The pilot of a washing drone aims the jet by a small forward-looking camera. Fix this camera to the front edge of the equipment tray.

The tray is a level plate, 2 mm thick. It has two 3.4 mm holes, 18 mm to each side of the centreline and 8 mm behind the edge. Take the middle of the edge, at the tray's upper face, as datum. The camera weighs 22 g and measures 22 mm across, 36 high and 16 deep. Two M3 threads, 6 mm deep, lie in its back 26 mm apart, one above the other, and its cable leaves the back midway between them. Its axis should be on the centreline, 20 to 35 mm below datum.

A moving lance rises to 105 mm below datum, and a control box begins 46 mm behind the edge. Spray, sun and propeller vibration all reach this spot. 4,000 a year.

The load is tiny; what counts is a steady picture and years of sun. I mould the bracket in ASA as a shallow tray with its open side to the back: a 2.5 mm front skin and a 2.2 mm rim, 8 mm deep in all. The rim stiffens it against vibration with little plastic.

The camera's axis lies 27 mm below datum. Two M3 screws come from behind through the skin, and a 13 mm hole between them passes the cable. The lower edge is 49 mm down, far above the lance.

A shelf 3 mm thick reaches 14 mm back under the plate and takes the two tray screws. Its root is rounded by 1.2 mm, because vibration bends it there. The shelf's holes run across the mould's draw, so they are drilled afterwards, which saves slides. The shelf's 0.52° taper runs one way, from the skin, where the shelf is 3.1 mm thick, to its free end. A shelf that was thickest level with the rim's edge would thin again toward its root, by 0.04 mm on each side, and catch in the core. Two short side wings and a slot above the tray complete the face.

The part in CadQuery (millimetres):

```python
"""Sight bracket."""

import math
import cadquery as cq

PLATE_T = 2
TRAY_FROM = -118
SIGHT_SCREWS = [(-18, TRAY_FROM + 8), (18, TRAY_FROM + 8)]


def tan(a):
    return math.tan(math.radians(a))


def outline(corners, z, inset=0.0):
    """A wire at height z round anticlockwise corners (x, y, radius), moved inward by inset."""
    spots, arcs = [cq.Vector(x, y, z) for x, y, _ in corners], []
    for k, (_, _, radius) in enumerate(corners):
        a = (spots[k] - spots[k - 1]).normalized()
        b = (spots[(k + 1) % len(spots)] - spots[k]).normalized()
        turn = math.atan2(a.cross(b).z, a.dot(b))
        inward = cq.Vector(-a.y - b.y, a.x + b.x, 0).normalized()
        tip = spots[k] + inward * (inset / math.cos(turn / 2))
        hand = math.copysign(1, turn)
        r = radius - hand * inset
        reach = r * abs(math.tan(turn / 2))
        middle = tip + inward * (hand * r * (1 / math.cos(turn / 2) - 1))
        arcs.append((tip - a * reach, middle, tip + b * reach))
    edges = []
    for before, arc in zip(arcs[-1:] + arcs, arcs):
        edges.append(cq.Edge.makeLine(before[-1], arc[0]))
        edges.append(cq.Edge.makeThreePointArc(*arc))
    return cq.Wire.assembleEdges(edges)


def oblong(x0, x1, y0, y1, r):
    return [(x0, y0, r), (x1, y0, r), (x1, y1, r), (x0, y1, r)]


def mirrored(half):
    """Corners of the +x half, going up, and their mirror image."""
    return half + [(-x, y, r) for x, y, r in reversed(half)]


def slab(corners, z0, z1, draft, inset=0.0):
    """A prism from z0 to z1 that narrows by draft away from z0."""
    wires = [outline(corners, z, inset + abs(z - z0) * tan(draft)) for z in sorted((z0, z1))]
    return cq.Workplane(obj=cq.Solid.makeLoft(wires, True))


SIGHT_FACE = mirrored([(24, -49, 3), (26, -6, 1), (38, -6, 3), (38, 6, 3), (26, 6, 1), (26, 23, 3)])
SIGHT_HOLLOW = [(x, y, 3.8 if r > 1 else r) for x, y, r in SIGHT_FACE]
SIGHT_EYE, SIGHT_HOLES = -27, [(0, -13), (0, 13)]


def sight_shelf():
    """The shelf under the tray, with a rounded root on a patch that sinks into the skin."""
    # the shelf narrows all the way from the skin, to leave the core, and is 3 thick at the tray's edge
    shelf = slab(oblong(-22.5, 22.5, -PLATE_T - 3, -PLATE_T, 0.5), 5.5, -14, 0.52, -5.5 * tan(0.52))
    patch = cq.Workplane("XY", origin=(0, -PLATE_T - 1.5, 5.5)).rect(49, 7).extrude(0.5)
    root = cq.selectors.BoxSelector((-23, -5.5, 5.4), (23, -1.5, 5.6), boundingbox=True)
    return shelf.union(patch).edges(root).fillet(1.2)


def sight_moulding():
    """On the tray's front edge: x across, y up from the tray's top, z forward."""
    hollow = slab(SIGHT_HOLLOW, 0, 5.5, 1.5, 2.2).faces(">Z").edges().fillet(1.1)
    window = cq.Workplane("XY", origin=(0, 15.5, 7)).box(28, 3, 4).edges("|Z").fillet(1)
    eye = cq.Workplane("XY", origin=(0, SIGHT_EYE, 5)).circle(13 / 2).extrude(4)
    holes = cq.Workplane("XY", origin=(0, SIGHT_EYE, 5)).pushPoints(SIGHT_HOLES).circle(3.4 / 2).extrude(4)
    return (
        slab(SIGHT_FACE, 0, 8, 1.5)
        .cut(hollow)
        .union(sight_shelf())
        .cut(window)
        .cut(eye)
        .cut(holes)
    )


screws = (
    cq.Workplane("ZX", origin=(0, -8, 0))
    .pushPoints([(TRAY_FROM - y, x) for x, y in SIGHT_SCREWS])
    .circle(3.4 / 2)
    .extrude(8)
)

result = sight_moulding().cut(screws)
```
